Two identical rods cross a conveyor's discharge head between walls 770 mm apart inside: one is the pivot of a swinging wiper, the other the stop for its two arms. The pivot passes through bronze bushes of 16.1 mm bore near each wall, the arms strike the stop 105 mm from each wall, and both rods are held by M8 bolts through 9 mm holes in the walls. When the belt runs back, the stop takes up to 480 N, in the worst case all from one arm; wet chips fall past, and 120 rods are needed a year.

The bushes set the pivot at 16 mm, so the question is whether the same bar will do as a stop. With 480 N from one arm, the nearer wall carries 415 N, and the moment is 415 x 105 = 43.5 N m. On 16 mm that gives 43,500 / 402 = 108 MPa, which S235 bears. A 12 mm stop would see 257 MPa and bend, so one rod for both places is also the right size.

I cut bright bar to 770 mm, the full distance between the walls, so the bolts clamp the walls against its ends and hold them apart. Each end is faced, chamfered and tapped M8, 20 mm deep. That leaves 4 mm of metal round the thread. Zinc plating protects the rod and keeps the bearing surface smooth.

The model, in build123d:

```python
"""Wiper rod."""

from build123d import *

HALF = 390
WALL_T = 5
INSIDE = HALF - WALL_T
WIPER_ROD_D = 16
WIPER_SCREW = 8
WIPER_SCREW_DEEP = 20
G1 = 33.25
G2 = 59.61
G_QUARTER = 13.16
SENSOR_D = 18
COARSE = {5: 0.8, 6: 1, 8: 1.25, 10: 1.5, 12: 1.75, 16: 2, 20: 2.5}
TAP_DRILL = {5: 4.2, 6: 5, 8: 6.8, 10: 8.5, 12: 10.2, 16: 14, 20: 17.5, SENSOR_D: 17, G_QUARTER: 11.8, G1: 30.75, G2: 57}


def outline(*corners):
    """A polygon; a third number rounds that corner."""
    with BuildSketch() as sketch:
        Polygon(*[c[:2] for c in corners], align=None)
        for x, y, radius in (c for c in corners if len(c) == 3):
            fillet(sketch.vertices().sort_by_distance((x, y, 0))[0], radius)
    return sketch.sketch


def turned(start, *steps, bore=0, on=Plane.XY, mode=Mode.ADD):
    """A stepped round about a plane's normal: each step is (diameter, end), or (diameter, end diameter, end) for a cone."""
    points, z = [(bore / 2, start)], start
    for step in steps:
        points += [p for p in ((step[0] / 2, z), (step[-2] / 2, step[-1])) if p != points[-1]]
        z = step[-1]
    section = outline(*dict.fromkeys([*points, (bore / 2, z)]))
    revolve(on.location * (Plane.XZ * section), Axis(on.origin, on.z_dir), mode=mode)


def core_depth(d, depth, pitch=None):
    """To the tip of the drill for a blind thread: its full width goes three pitches deeper."""
    return depth + round(3 * (pitch or COARSE[d])) + 0.3 * TAP_DRILL[d]


def tapped(on, d, depth, pitch=None):
    """A blind thread along a plane's normal."""
    core, tip = TAP_DRILL[d], core_depth(d, depth, pitch)
    turned(0, (d, depth), (core, tip - 0.3 * core), (core, 0, tip), on=on, mode=Mode.SUBTRACT)


with BuildPart() as rod:
    turned(-INSIDE, (WIPER_ROD_D - 1, WIPER_ROD_D, 1 - INSIDE), (WIPER_ROD_D, INSIDE - 1), (WIPER_ROD_D, WIPER_ROD_D - 1, INSIDE))
    for end in (Plane.XY, Plane.YX):
        tapped(end.offset(-INSIDE), WIPER_SCREW, WIPER_SCREW_DEEP)

result = rod.part
```
